A cultured muscle lies along one face of a small plate and needs an electric field from end to end. This part brings the current and holds the bare electrodes; it also helps to hang the plate from its holder. Datum: middle of the plate's root edge on its face, X toward the hinge.

Two wires arrive at X −7.5 to −5.9, Y ±1.6. The holder's tongue ends at X −4.5. The plate is 4.4 mm wide and unbroken to X 14.8, with 0.4 mm pegs at X 1, Y ±0.8 and X 7, Y ±0.95. A glued anchor covers X 0 to 2. A floating one moves as low as 0.27 mm over this part and reaches X 10.3. From it a ribbon 0.8 mm wide runs on at Y 0.

The muscle's top is 2.8 mm above the face. The supply is 20 V and the nominal field 1.5 V/mm, in salty medium that must meet no base metal. Make 80 a year, cheaply.

20 V at 1.5 V/mm asks for electrodes about 13.4 mm apart, so I put them at X −1.9 and 11.5, clear of both anchors. They have to rise past the muscle, yet everything under the floating anchor must stay flat. One thin sheet does both: 25 µm PET off the roll, cut flat, with its tabs folded up warm on a 0.2 mm radius. Gold, 1 µm thick, is sputtered on afterwards, and all but the tabs and wire pads is insulated.

The tracks are 0.8 mm wide at 1.6 mm pitch. The lower electrode has two tabs with 2.4 mm between them, so the ribbon passes with 0.8 mm to spare on each side. The upper tab folds from the end of a strip in the middle, which is fed from below by a turn at X 2.6 to 3.6.

An ungilded web under the glued anchor ties both poles into one piece. Its 0.5 mm holes fit the pegs and lie between the tracks.

CAD program (CadQuery, mm):

```python
"""Electrode film. The three bare tabs are folded square to the plate and curl away from the muscle."""

import math

import cadquery as cq

PEG_X = 1.0
PEG_Y = 0.8
PEG_D = 0.4
GLUE_PLAY = 0.1  # on the diameter of a peg
FIXED_L = 2.0
FILM_T = 0.025
TAIL_L = 7.5
TRACK_W, TRACK_PITCH = 0.8, 1.6
TURN_X, BRIDGE_X, BRIDGE_W = 2.6, 4.1, 1.0
UPPER_TAB_X, LOWER_TAB_X = -1.9, 11.5
FOLD_R = 0.2
CURL_R, CURL_ANGLE, TAB_LAND = 8.0, 20, 0.3
UPPER_FOLD_X, LOWER_FOLD_X = UPPER_TAB_X + FOLD_R, LOWER_TAB_X - FOLD_R
UPPER_RUNS = [(-TAIL_L, TURN_X + BRIDGE_W, -TRACK_PITCH), (UPPER_FOLD_X, TURN_X + BRIDGE_W, 0)]
LOWER_RUNS = [(-TAIL_L, LOWER_FOLD_X, TRACK_PITCH), (BRIDGE_X, LOWER_FOLD_X, -TRACK_PITCH)]
TABS = [(UPPER_FOLD_X, 0, -1), (LOWER_FOLD_X, -TRACK_PITCH, 1), (LOWER_FOLD_X, TRACK_PITCH, 1)]  # x, y, which way along X
FROM_X = (False, True, False)
PEG_PLACES = [(PEG_X, -PEG_Y), (PEG_X, PEG_Y)]


def flat_film():
    """What lies flat: each electrode's two runs and their bridge, and the web with its peg holes."""
    flat = (
        cq.Workplane("XY")
        .moveTo(FIXED_L / 2, 0)
        .rect(FIXED_L, 2 * TRACK_PITCH)
        .pushPoints(PEG_PLACES)
        .circle((PEG_D + GLUE_PLAY) / 2)
        .extrude(FILM_T)
    )
    for runs, bridge_x in ((UPPER_RUNS, TURN_X), (LOWER_RUNS, BRIDGE_X)):
        for start, end, y in runs:
            run = cq.Workplane("XY", origin=(start, y, 0)).box(end - start, TRACK_W, FILM_T, centered=FROM_X)
            flat = flat.union(run)
        (_, _, first_y), (_, _, second_y) = runs
        bridge = cq.Workplane("XY", origin=(bridge_x, (first_y + second_y) / 2, 0)).box(
            BRIDGE_W, abs(first_y - second_y), FILM_T, centered=FROM_X
        )
        flat = flat.union(bridge)
    return flat


def tab(x, y, outward):
    """A strip that folds up from the end of a run, then curls outward between two straight lands."""
    fold_r, curl_r = FOLD_R + FILM_T / 2, CURL_R + FILM_T / 2
    curl_z = fold_r + TAB_LAND

    def on_fold(degrees):
        a = math.radians(degrees)
        return outward * fold_r * math.sin(a), fold_r * (1 - math.cos(a))

    def on_curl(degrees):
        a = math.radians(degrees)
        return outward * (fold_r + curl_r * (1 - math.cos(a))), curl_z + curl_r * math.sin(a)

    end = math.radians(CURL_ANGLE)
    spine = (
        cq.Workplane("XZ", origin=(x, y, FILM_T / 2))
        .moveTo(0, 0)
        .threePointArc(on_fold(45), on_fold(90))
        .lineTo(outward * fold_r, curl_z)
        .threePointArc(on_curl(CURL_ANGLE / 2), on_curl(CURL_ANGLE))
        .line(outward * TAB_LAND * math.sin(end), TAB_LAND * math.cos(end))
    )
    return cq.Workplane("YZ", origin=(x, y, FILM_T / 2)).rect(TRACK_W, FILM_T).sweep(spine)


film = flat_film()
for x, y, outward in TABS:
    film = film.union(tab(x, y, outward))

result = film
```
